At the rear of a pen, this piece carries the pocket clip, guides the button and latches the refill; 2,000,000 a year. With the barrel's rear end as zero and the button's direction positive, the barrel is 12.5 mm outside, its bore 10.8 mm narrowing by 0.5° a side, with a groove 0.1 mm deep whose flank is at -17.85 mm, and the clip must turn to any angle and stay there, take a 1.5 mm hem and keep within 14 mm of the axis; an 8.6 mm button stops with its rim at 0.5 mm under 60 N. A plunger with a 6.2 mm hub and four guides, 1.3 mm wide and 7.8 mm across, stops at -0.6 mm, and a rotor with four lugs of the same section, sloped 1.5 mm per 45°, must latch at -8.9 mm under 6.7 N, release on the next press and turn 45° each time, with 2 mm of overtravel.

One ABS moulding holds clip, cam and catch, so the latch needs no fixing of its own. The cam is four rails inside the spigot. Slots of 1.6 mm give guides and lugs 0.15 mm a side. Each rail ends in two ramps up to 1.5 mm high, one to a notch and one to the next slot, which the 2 mm of overtravel clears. A 1.1 mm lip closes the slots: it stops the plunger in front and the button behind, where 60 N on about 22 mm² is 2.7 MPa.

The spigot ends in four fingers 6.5 mm long. Their barbs are moulded 0.1 mm a side larger than the groove, so they keep pressing on its floor and hold the clip's angle by friction.

The clip is an arch bending over about 31 mm. Its pad is moulded 0.5 mm below the barrel's surface for preload; a 1.5 mm hem then strains it by about 0.7%. The pad's 35° front ramp lets the hem lift it.

The model, in FreeCAD:

```python
"""Collar."""

import FreeCAD as App
import Part
from FreeCAD import Vector
from math import cos, radians, sqrt, tan

WALL = 0.9
DRAFT_ANGLE = 0.6
ROOT_R = 0.2
PLAY = 0.15
SEAT_PLAY = 0.05
DRAFT = tan(radians(DRAFT_ANGLE))
POINT_OUT = 3.5
NOSE_L = 18.5
SLEEVE_R = 5.1
GRIP_L = 33
RING_L = 1
BARREL_L = 76.5
BARREL_R = 6.25
SEAT_R = 5.4
BORE_DRAFT_ANGLE = 0.5
FINGERS, FINGER_FROM, FINGER_GAP, FINGER_PRELOAD = 4, 13.5, 1.3, 0.1
CATCH_AT, CATCH_H, CATCH_ANGLE, CATCH_CREST, CATCH_L = 18, 0.1, 55, 0.5, 2
COLLAR_L, COLLAR_SEAM, COLLAR_BEVEL, FRONT_BELLY_R, REAR_BELLY_R = 13, 7.5, 0.5, 120, 40
COLLAR_FRONT_R, COLLAR_R, SEAM_STEP, COLLAR_REAR_R, COLLAR_END_R = 6.35, 6.5, 0.05, 5.95, 5.1
SPIGOT_L = CATCH_AT + CATCH_L
CLIP_ROWS = [  # length, height of the edges, width, crown
    (-28.6, 9.7, 3.4, 0.15), (-27, 9, 4, 0.2), (-25, 8.65, 4.5, 0.25), (-21.5, 9, 5.1, 0.3),
    (-17, 9.7, 5.8, 0.4), (-10, 10.5, 6.7, 0.5), (-3, 10.8, 7.4, 0.55), (2, 10.7, 7.8, 0.55),
    (5, 10.3, 7.8, 0.55), (8, 9, 7.6, 0.6), (10.5, 7.1, 6.8, 0.65), (12.5, 5.1, 5.4, 0.7)]
CLIP_UNDERSIDE = [(8.8, -28.8), (8, -27), (7.65, -24.8), (8, -21.3), (8.6, -16.8), (9.1, -9), (8.85, -1), (8.1, 5.5)]
CLIP_ROOT, CLIP_ROOT_R, CLIP_FOOT = (5.3, 7.4), 2.6, 4
PAD_FRONT, PAD_REAR, PAD_R = (8.8, -28.5), (8.4, -20), 1
PAD_SLOPE = 35
PAD_W, PAD_PRELOAD = 1.6, 0.5  # the pad is moulded lower than it sits on the barrel
BUTTON_OUT = 10
BUTTON_R = 4.3
BUTTON_L = 16
TEETH, LUGS, TOOTH_H, OUT_OF_MESH = 8, 4, 0.8, 12
TRAVEL, OVERTRAVEL, RAMP_H = 4.5, 2, 1.5
RAIL_R, SLOT_R, SLOT_W, LIP_L = 3.25, 4.05, 1.6, 1.1
PLUNGER_BORE_R = 2.2
PLUNGER_HEAD = 3.4
STEP, STROKE = 360 / TEETH, TRAVEL + OVERTRAVEL
GRIP_X = POINT_OUT + NOSE_L
BARREL_X = GRIP_X + GRIP_L + RING_L
COLLAR_X = BARREL_X + BARREL_L
BUTTON_X = COLLAR_X + COLLAR_L + BUTTON_OUT - BUTTON_L
LIP_X = BUTTON_X - STROKE - LIP_L  # the lip stops the plunger's guides in front and the button's rim behind
PLUNGER_X = LIP_X - PLUNGER_HEAD  # tips of the plunger's teeth
ROTOR_X = PLUNGER_X - TRAVEL - TOOTH_H * OUT_OF_MESH / (STEP / 2)  # roots of the rotor's teeth, level with the notches
ORIGIN, AXIS = Vector(0, 0, 0), Vector(0, 0, 1)


def path(points):
    """Straight lines through points (x, z) of the XZ plane"""
    return Part.makePolygon([Vector(x, 0, z) for x, z in points])


def belly(start, end, radius):
    """Arc in the XZ plane that bulges to the right on its way from start to end"""
    start, end = Vector(start[0], 0, start[1]), Vector(end[0], 0, end[1])
    chord = end - start
    sag = radius - sqrt(radius ** 2 - (chord.Length / 2) ** 2)
    outward = Vector(chord.z, 0, -chord.x).normalize()
    return Part.Arc(start, (start + end) * 0.5 + outward * sag, end).toShape()


def turned(wire):
    """Solid of revolution about the collar's axis"""
    return Part.Face(wire).revolve(ORIGIN, AXIS, 360)


def ramp(start, end, z_start, z_end, z_base):
    """A sector between two angles, flat at z_base, whose other face winds from z_start to z_end."""
    inner, outer = PLUNGER_BORE_R - 0.5, SLEEVE_R + 0.5
    sections = []
    for share in (0, 0.25, 0.5, 0.75, 1):
        z = z_start + (z_end - z_start) * share
        section = path([(inner, z_base), (outer, z_base), (outer, z), (inner, z), (inner, z_base)])
        sections.append(section.rotated(ORIGIN, AXIS, start + (end - start) * share))
    return Part.makeLoft(sections, True, False, False, 8)


def seat_r(depth):
    """The barrel's bore, so far in from either end."""
    return SEAT_R - depth * tan(radians(BORE_DRAFT_ANGLE))


def catch(z, preload=0):
    """Ring that fills the barrel's groove, whose steep flank is at z; with a preload, the fingers' barbs"""
    crest_r, height = seat_r(CATCH_AT) + CATCH_H + preload, CATCH_H + preload + 2 * SEAT_PLAY
    flank = (crest_r - height, z + height / tan(radians(CATCH_ANGLE)))
    return turned(path([flank, (crest_r - height, z - CATCH_L), (crest_r, z - CATCH_CREST), (crest_r, z), flank]))


def clip():
    """The collar's arched pocket clip."""
    low = BARREL_R - PAD_PRELOAD - PAD_R * (1 / cos(radians(PAD_SLOPE)) - 1)
    heel = (low, PAD_FRONT[1] + (PAD_FRONT[0] - low) / tan(radians(PAD_SLOPE)))
    rows = []
    for z, height, width, crown in CLIP_ROWS:
        left, right = Vector(height, -width / 2, z), Vector(height, width / 2, z)
        top = Part.Arc(left, Vector(height + crown, 0, z), right).toShape()
        foot = Part.makePolygon([right, Vector(CLIP_FOOT, width / 2, z), Vector(CLIP_FOOT, -width / 2, z), left])
        rows.append(Part.Wire([top] + foot.Edges))
    arch = Part.makeLoft(rows, True, False, False, 8)

    underside = Part.BSplineCurve()
    underside.interpolate([Vector(x, 0, z) for x, z in CLIP_UNDERSIDE])
    gap = Part.Face(Part.Wire([
        underside.toShape(),
        belly(CLIP_UNDERSIDE[-1], CLIP_ROOT, CLIP_ROOT_R),
    ] + path([CLIP_ROOT, (0, CLIP_ROOT[1]), (0, CLIP_UNDERSIDE[0][1]), CLIP_UNDERSIDE[0]]).Edges))
    for side in (1, -1):  # the underside is drafted both ways
        arch = arch.cut(gap.extrude(Vector(2 * DRAFT, side, 2 * DRAFT) * BARREL_R))

    # with a lead-in each way
    pad = Part.Face(path([PAD_FRONT, PAD_REAR, heel, PAD_FRONT]))
    pad = pad.translated(Vector(0, -PAD_W / 2, 0)).extrude(Vector(0, PAD_W, 0))
    heel_point = Vector(heel[0], 0, heel[1])
    heel_edge = min(pad.Edges, key=lambda e: e.CenterOfMass.distanceToPoint(heel_point))
    return arch.fuse(pad.makeFillet(PAD_R, [heel_edge]))


def cam():
    """The collar's four rails: each ends in one ramp to a notch and one to the next slot"""
    lip, notch = LIP_X - COLLAR_X, ROTOR_X - COLLAR_X
    tips, stop, outer_r = notch - RAMP_H, lip + LIP_L, SLOT_R + 0.25
    tip = (RAIL_R + DRAFT * (stop - tips), tips)
    rails = turned(path([tip, (outer_r, tips), (outer_r, stop), (RAIL_R, stop), tip]))
    tooth = ramp(0, STEP, tips, notch, tips - 1)
    for i in range(TEETH):
        rails = rails.cut(tooth.rotated(ORIGIN, AXIS, i * STEP))
    end = tips - 1
    spread = DRAFT * (lip - end)
    slot = Part.Face(Part.makePolygon([  # slots
        Vector(0, -SLOT_W, lip), Vector(0, 0, lip), Vector(0, spread, end),
        Vector(0, -SLOT_W - spread, end), Vector(0, -SLOT_W, lip),
    ])).extrude(Vector(1.5 * SLOT_R, 0, 0))
    for i in range(LUGS):
        rails = rails.cut(slot.rotated(ORIGIN, AXIS, STEP + i * 360 / LUGS))
    return rails


def finger_gap(z=-FINGER_FROM):
    """One of the slits that part the end of a spigot into fingers"""
    end = z - SPIGOT_L
    half, half_end = FINGER_GAP / 2, FINGER_GAP / 2 + DRAFT * SPIGOT_L
    x = SEAT_R - 2 * WALL
    gap = Part.Face(Part.makePolygon([
        Vector(x, -half, z), Vector(x, half, z), Vector(x, half_end, end),
        Vector(x, -half_end, end), Vector(x, -half, z),
    ])).extrude(Vector(3 * WALL, 0, 0))
    corners = [e for e in gap.Edges if e.BoundBox.YLength < 1e-3 and e.BoundBox.ZMin > z - 1e-3]
    return gap.makeFillet(2 * ROOT_R, corners)


stop, spigot_r, guide_r = LIP_X + LIP_L - COLLAR_X, SEAT_R - SEAT_PLAY, BUTTON_R + PLAY
front, rear = (COLLAR_FRONT_R, 0), (COLLAR_REAR_R, COLLAR_L - COLLAR_BEVEL)
seam = [(COLLAR_R, COLLAR_SEAM), (COLLAR_R - SEAM_STEP, COLLAR_SEAM)]
spigot = path([(0, -SPIGOT_L), (seat_r(SPIGOT_L) - SEAT_PLAY, -SPIGOT_L), (spigot_r, 0), front])
back = path([rear, (COLLAR_END_R, COLLAR_L), (0, COLLAR_L), (0, -SPIGOT_L)])
collar = turned(Part.Wire(
    spigot.Edges
    + [belly(front, seam[0], FRONT_BELLY_R)]
    + path(seam).Edges
    + [belly(seam[1], rear, REAR_BELLY_R)]
    + back.Edges
))
root = [e for e in collar.Edges if isinstance(e.Curve, Part.Circle) and abs(e.Curve.Radius - spigot_r) < 1e-4]
collar = collar.makeFillet(ROOT_R, root).fuse(catch(-CATCH_AT, FINGER_PRELOAD))
collar = collar.rotated(ORIGIN, AXIS, STEP)  # the seam edges of the round faces run into a gap, not along a finger
for i in range(FINGERS):
    collar = collar.cut(finger_gap().rotated(ORIGIN, AXIS, STEP + i * 360 / FINGERS))
collar = collar.fuse(clip())
bores = turned(path([  # bores for the cam and for the button
    (0, -SPIGOT_L), (SLOT_R + DRAFT * (SPIGOT_L + stop), -SPIGOT_L), (SLOT_R, stop), (guide_r, stop),
    (guide_r + DRAFT * (COLLAR_L - stop), COLLAR_L), (0, COLLAR_L), (0, -SPIGOT_L)]))
collar = collar.cut(bores).fuse(cam()).removeSplitter()

result = collar
Part.show(result)
```
